The lower driver passes the ram's blow to a punch and screws up and down to set its length. Heights run up from the punch's back.

- Load: 200 kN, up to 400 times a minute.
- Housing bore 52 mm.
- Upper driver: M32 x 2 inside thread from 39 to 74.5 mm. Its end is at 26 mm and must stop at 25.6.
- M12 drawbolt in a 17 mm sleeve that stands at 14 mm.
- Key at 90°: 6.32 mm wide, 4 mm deep, from radius 13 outward; M3 x 10 screw at radius 17.
- Lock pawl at 270°: 6 mm wide, 6.9 mm deep, its tooth reaching 38 mm. It pivots at height 4, radius 18.75, and lies on a floor at radius 15.3. Two 3 x 24 mm spring pins, at heights 4 and 16.
- A 7 mm clip enters at 270° to radius 23.2.
- Oil comes down round the sleeve and must reach the housing.
- 1,500 a year.

I choose S7 at 52 HRC for the blows. The piece is turned and threaded, slotted and drilled, then hardened and ground.

The 51.94 mm body slides in the housing and is 25.6 mm long, so its upper face is the stop. Above it a 29.4 mm neck leaves room for the pawl's tooth. With the 17.5 mm bore for the sleeve, the neck has 438 mm², which makes 456 MPa at 200 kN. It joins the body with a 3 mm radius.

The bore stops at 14 mm and only a 13 mm hole goes on. The sleeve stands on that floor, so the bolt clamps a short, thick piece.

The pawl's slot is 6.2 mm wide and open to the outside. An 8 mm channel along it, down to radius 22, lets the clip pass. A 3 mm hole at height 16 leads oil from the bore into the slot and so to the housing.

The key's slot is ground to 6.33 mm, with an 8 mm round run-out at its inner end.

The floors of the bore, of both slots and of the channel meet their walls in radii, because hardening and the blows can start cracks in sharp corners. The bore has 0.3 mm, which clears the sleeve's 0.3 mm chamfer. The slots and the channel have 0.5 mm. Square edges would foul that, by 0.4 mm at the key and 0.2 mm at the pawl, so I ask the designers of both for 0.6 mm chamfers on the long edges that lie on the floors, and on round the pawl's pivot end.

CAD program (build123d, mm):

```python
"""Lower driver, drawn upside down: z = 0 is the punch's back, and heights run along -z."""

from build123d import *

EDGE = 0.5  # chamfer on turned edges
ROOT_R = 0.5  # in the slots and the channel; the key and the pawl need 0.6 chamfers to clear it
SLEEVE_R = 0.3  # in the bore; clears the sleeve's chamfer
BORE_D = 52
OIL_HOLE_D = 3
KEYWAY_W = 6.35
BUTTON_FACE = 34
BUTTON_L = 9.8
BUTTON_TRAVEL = 2
THREAD_D = 32
LOWER_D, LOWER_T, LOWER_L, BOLT_HOLE_D = BORE_D - 0.06, 25.6, 74, 13
STEM_D, STEM_R, STEM_RAMP, STEM_THREAD_Z = 29.4, 3, 2.3, -40  # the neck behind the thread
CHANNEL_W, CHANNEL_FLOOR = 8, 22  # passes the button's clip
SLEEVE_D = 17
STEM_BORE, SLEEVE_FLOOR, OIL_WAY_Z = SLEEVE_D + 0.5, 14, -16  # the oil runs along the sleeve and out behind the pawl
PAWL_W = 6
PAWL_DEEP = 6.9
PAWL_PLAY = 0.2
PAWL_STOP = 12
POCKET_FLOOR = BUTTON_FACE - BUTTON_L - BUTTON_TRAVEL - PAWL_DEEP
PIN_D = 3
PIVOT_Z, PIN_SPOT_D, PIN_SPOT_X = -4, 4, 13  # on the lower driver
PIN_Y, PIN_ZS = POCKET_FLOOR + PAWL_DEEP / 2, (PIVOT_Z, PIVOT_Z - PAWL_STOP)
KEY_W = KEYWAY_W - 0.03
KEY_H = 8
KEY_END = 13
KEY_SLOT_W, KEY_RUN_OUT_D = KEY_W + 0.01, 8  # ground
KEY_SCREW_D = 3
KEY_SCREW_Y = 17
KEY_TAPPED = 7
KEY_CORE = 2.5
KEY_DRILLED = 9


def half_section(*corners):
    """The sketch of a turned piece, from (diameter, z) corners; a third number rounds the corner."""
    with BuildSketch(Plane.XZ) as section:
        Polygon(*[(d / 2, z) for d, z, *_ in corners], align=None)
        for d, z, radius in (corner for corner in corners if len(corner) == 3):
            fillet(vertices().sort_by_distance((d / 2, z))[0], radius)
    return section.sketch


def rims(*places):
    """The round edges of the piece in work at these (diameter, z)."""
    return [e for e in edges().filter_by(GeomType.CIRCLE) if any(abs(2 * e.radius - d) + abs(e.arc_center.Z - z) < 1e-3 for d, z in places)]


def side(angle, radius, z=0):
    """A plane that faces outward at this angle; its x runs along the axis."""
    out = Vector(1, 0).rotate(Axis.Z, angle)
    return Plane(out * radius + Vector(0, 0, z), x_dir=(0, 0, 1), z_dir=out)


def blind_hole(d, depth, core, drilled):
    """Cuts a hole down from the current locations, with the drill's depth and point under it."""
    point = 0.3 * core
    with BuildPart(mode=Mode.PRIVATE) as tool:
        steps = [(d, -depth), (core, -depth)] if core < d else []
        revolve(half_section((0, 0), (d, 0), *steps, (core, -drilled), (0, -drilled - point)), Axis.Z)
    add(tool.part, mode=Mode.SUBTRACT)


def key_slot_outline():
    with BuildSketch() as slot:
        with Locations((0, KEY_END)):
            Rectangle(KEY_SLOT_W, BORE_D / 2, align=(Align.CENTER, Align.MIN))
            Circle(KEY_RUN_OUT_D / 2)
    return slot.sketch


with BuildPart() as driver:
    revolve(half_section(
        (BOLT_HOLE_D, 0), (LOWER_D, 0), (LOWER_D, -LOWER_T), (STEM_D, -LOWER_T, STEM_R), (STEM_D, STEM_THREAD_Z + STEM_RAMP), (THREAD_D, STEM_THREAD_Z),
        (THREAD_D, -LOWER_L), (STEM_BORE, -LOWER_L), (STEM_BORE, -SLEEVE_FLOOR, SLEEVE_R), (BOLT_HOLE_D, -SLEEVE_FLOOR)), Axis.Z)
    chamfer(rims((LOWER_D, 0), (LOWER_D, -LOWER_T), (STEM_BORE, -LOWER_L)), EDGE)
    chamfer(rims((THREAD_D, -LOWER_L)), (THREAD_D - STEM_D) / 2)
    with BuildSketch():  # the clip's channel and the pawl's slot, open to the outside
        with Locations((0, -CHANNEL_FLOOR)):
            RectangleRounded(CHANNEL_W, LOWER_D, ROOT_R, align=(Align.CENTER, Align.MAX))
        with Locations((0, -POCKET_FLOOR)):
            RectangleRounded(PAWL_W + PAWL_PLAY, LOWER_D, ROOT_R, align=(Align.CENTER, Align.MAX))
    extrude(amount=-(LOWER_T + STEM_R), mode=Mode.SUBTRACT)
    with Locations(side(270, POCKET_FLOOR, OIL_WAY_Z)):
        Hole(OIL_HOLE_D / 2, POCKET_FLOOR)
    with Locations(*[(0, -PIN_Y, z) for z in PIN_ZS]), Locations(side(0, LOWER_D / 2), side(180, LOWER_D / 2)):
        CounterBoreHole(PIN_D / 2, PIN_SPOT_D / 2, LOWER_D / 2 - PIN_SPOT_X, LOWER_D / 2)
    with BuildPart(mode=Mode.SUBTRACT):
        extrude(key_slot_outline(), -KEY_H / 2)
        fillet(edges().group_by(Axis.Z)[0], ROOT_R)
    with Locations((0, KEY_SCREW_Y, -KEY_H / 2)):
        blind_hole(KEY_SCREW_D, KEY_TAPPED, KEY_CORE, KEY_DRILLED)

result = driver.part
```
